Job: hold a rubber buffer in the way of a trolley at the end of its track.

Datum: the top of the track's end beam, at the axis of an M10 bolt that comes up through it. The beam is 60 wide, with the bolt in the middle.

The buffer is 30 in diameter, with an M8 stud 18 long. Its axis lies 38 above the beam and points along the track. Its seat is flush with the beam's inner edge, 30 from the bolt.

A cable tray stands 18 to one side of the bolt's axis, and a running rail 19.5 to the other. Both run past the bracket.

A limit switch stops the trolley first. What is left is the drive's full push, 330 N; count it on one buffer. 80 a year.

An L of 6 mm S235 does it: laser cut, bent once with an inside radius of 6, and coated.

It is 34 wide, which leaves 1 mm to the tray and 2.5 to the rail. The upright is 58 high, so the whole 30 mm buffer has a backing. The foot runs 22 past the bolt and bears on the beam there when the buffer is pushed.

The weakest section is the foot at its 11 mm hole: 330 N x 38 mm on 138 mm³ is 91 MPa. The thickness also suits the stud. Six for the wall and about nine for a lock nut leave nearly 3 of its 18 mm showing.

CAD program (CadQuery, mm):

```python
"""Buffer bracket."""

import cadquery as cq

CLEAR = {3: 3.4, 4: 4.5, 5: 5.5, 6: 6.6, 8: 9, 10: 11, 12: 13.5}  # ISO 273, medium
BEAM_W = 60
BUFFER_Z = 38
BUFFER_BRACKET_W = 34
BUFFER_BRACKET_T = 6

t, half = BUFFER_BRACKET_T, BEAM_W / 2
bracket = (
    cq.Workplane("YZ")
    .polyline([
        (-half, BUFFER_Z + 20),
        (-half, 0),
        (half - 8, 0),
        (half - 8, t),
        (-half + t, t),
        (-half + t, BUFFER_Z + 20),
    ])
    .close()
    .extrude(BUFFER_BRACKET_W / 2, both=True)
)
bracket = bracket.edges("|X and <Y and <Z").fillet(2 * t)
bracket = bracket.edges(cq.selectors.NearestToPointSelector((0, -half + t, t))).fillet(t)

bracket = bracket.cut(cq.Workplane("XY").circle(CLEAR[10] / 2).extrude(t))
bracket = bracket.cut(
    cq.Workplane("XZ", origin=(0, -half, BUFFER_Z)).circle(CLEAR[8] / 2).extrude(-t)
)

result = bracket
```
